- Carries and turns one arm of a reception robot. Two per robot, 400 a year.
- Datum: inner face of the inner bearing; toward the arm is positive, in mm.
- Coupling: 12 mm D bore, flat 1 deep, from -33 to -19. Only its first 11 mm are D-shaped; the rest is round.
- Magnetic encoder ring: bore 15.05, from -11 to -5, bonded on.
- Bearings 15 x 24 x 5 at 0 to 5 and 30 to 35. Their inner rings are pressed on from the coupling's end.
- Arm hub: bore 15, from 50 to 81, with an M5 set screw at 59. Nothing may stand out beyond 81.
- Load: 4 N m of torque, where the coupling slips, and 50 N down at 97.
- Slow swinging over 140°, indoors.

Torque and bending are small, so the fits decide. The 50 N acts 65 mm beyond the outer bearing's middle and gives 10 MPa in a 15 mm section. I turn the shaft from 303 stainless, which cuts freely and needs no plating that would change the seats.

Only two short lengths, 6 mm each, are press-fit size at 15.005. The shaft is 14.9 between them and 14.97 under the encoder ring. The inner bearing is therefore pressed over its own seat only, and the outer one over its own and, in passing, the inner one's.

A 17.5 collar from 35 to 50 stops the outer bearing on one side and the arm hub on the other. A groove for a 15 mm circlip holds the inner bearing.

The coupling's end is 12 mm with a 12 mm long flat. A second flat, 14 long and 1 deep, takes the hub's set screw, so a burr cannot jam the hub. The shaft ends at 71, 10 mm short of the limit.

The model, in build123d:

```python
"""Shoulder shaft. It stands on its coupling's end at z = 0, with the arm toward +z; the brief's datum lies at z = 33."""

from build123d import *

EDGE = 0.5  # lead-in chamfer of turned pieces
HOUSING_X = 173
SHAFT_X, SHAFT_OUTSIDE = 140, [(12, 15), (14.97, 32), (15.005, 39), (14.9, 62), (15.005, 68), (17.5, 83), (14.97, 104)]  # two k5 seats for 6802
SHAFT_GROOVE, SHAFT_FLATS = (14.3, 1.1), [(12, 0, 12), (15, 86, 100)]  # DIN 471 15 x 1; flats 1 deep: diameter, from, to


def revolved(*points):
    with BuildPart() as piece:
        with BuildSketch(Plane.XZ):
            Polygon(*points, align=None)
        revolve(axis=Axis.Z)
    return piece.part


def contour(steps, sign=1):
    """Points (r, z) along the steps of a shaft (sign 1) or a bore (-1), with a chamfer on each edge that stands out."""
    points, start = [], 0
    for k, (diameter, end) in enumerate(steps):
        r = diameter / 2
        proud = [not 0 <= j < len(steps) or sign * (diameter - steps[j][0]) > 2 * EDGE for j in (k - 1, k + 1)]
        points += [(r - sign * EDGE, start), (r, start + EDGE)] if proud[0] else [(r, start)]
        points += [(r, end - EDGE), (r - sign * EDGE, end)] if proud[1] else [(r, end)]
        start = end
    return points


def turned(outside, bore=None):
    inside = contour(bore, -1) if bore else [(0, 0), (0, outside[-1][1])]
    return revolved(*contour(outside), *inside[::-1])


GROOVE_Z = HOUSING_X - SHAFT_X

diameter, width = SHAFT_GROOVE
with BuildPart() as shaft:
    add(turned(SHAFT_OUTSIDE))
    add(revolved((diameter / 2, GROOVE_Z - width), (diameter, GROOVE_Z - width), (diameter, GROOVE_Z), (diameter / 2, GROOVE_Z)), mode=Mode.SUBTRACT)
    for across, start, end in SHAFT_FLATS:
        with Locations((1 - across / 2, 0, start)):
            Box(across, across, end - start, align=(Align.MAX, Align.CENTER, Align.MIN), mode=Mode.SUBTRACT)

result = shaft.part
```
